A gas spring opens a heavy lid by pushing on this lug, which hangs under the lid. Distances are from the lid's underside. The spring's eye is 16 mm across and 10 wide, on an 8 mm pin whose centre lies 14 mm below. Above, the lug is fastened through a steel sleeve of 8.2 mm bore and 22 mm length, then a 3 mm hinge plate with a 9 mm hole, with room for an M8 locknut 9 mm high. With the lid shut the spring pushes with up to 500 N, 7 degrees from square to the lid; fully open it pushes with 400 N at 52 degrees. The spring is also the lid's stop at full opening: a hand that forces the open lid back with 50 N at its front edge makes the spring pull with about 300 N. The place is splashed with brine, and 2,000 are needed a year.

The worst case is the open lid, where the spring pushes sideways with 400 x sin 52° = 315 N, 14 mm below the lid. That bends the 8 mm shank with 4.4 N·m, or 88 MPa. Stainless 303 would carry this easily, but the sulphur that makes it cut well also lets brine pit it. So the lug is made of stainless 316, which cuts more slowly but, with a yield point of about 205 MPa, carries the 88 MPa too. It is turned from bar in one piece with its stud, then slotted and cross-drilled.

The head is 20 mm across, and its broad shoulder bears on the sleeve and steadies the lug. A 10.5 mm slot takes the eye and leaves cheeks of 4.75 mm. The slot ends 4 mm below the lid, 2 mm clear of the eye.

The spring pulls only when the open lid is forced against its stop, so the metal below the 8.2 mm pin hole can be short. The head ends 7 mm below the pin's centre, which leaves 2.9 mm under the hole. There the 300 N shears some 40 mm² of the two cheeks with less than 8 MPa. The shank is 37 mm long: 22 of sleeve, 3 of plate, 9 of nut and 3 to spare. Its thread starts where the sleeve ends.

CAD program (FreeCAD, mm):

```python
"""Clevis, of stainless 316 against the brine. Origin: the shoulder under the lid."""

import FreeCAD as App
import Part
from FreeCAD import Vector

PIN_HOLE = 8.2
CLEVIS_D = 20
CLEVIS_DROP = 14
CLEVIS_END = 7
CLEVIS_SLOT = (10.5, 17)
CLEVIS_SHANK = 37

r, end = CLEVIS_D / 2, -CLEVIS_DROP - CLEVIS_END
profile = [(0, end), (r - 1, end), (r, end + 1), (r, 0), (4, 0), (4, CLEVIS_SHANK - 1), (3, CLEVIS_SHANK), (0, CLEVIS_SHANK)]  # M8
outline = Part.makePolygon([Vector(x, 0, z) for x, z in profile + profile[:1]])
clevis = Part.Face(outline).revolve(Vector(0, 0, 0), Vector(0, 0, 1), 360)
slot = Part.makeBox(
    CLEVIS_SLOT[0], 2 * CLEVIS_D, CLEVIS_SLOT[1], Vector(-CLEVIS_SLOT[0] / 2, -CLEVIS_D, end)
)
pin_hole = Part.makeCylinder(
    PIN_HOLE / 2, 2 * CLEVIS_D, Vector(-CLEVIS_D, 0, -CLEVIS_DROP), Vector(1, 0, 0)
)

result = clevis.cut(slot).cut(pin_hole).removeSplitter()
Part.show(result)
```
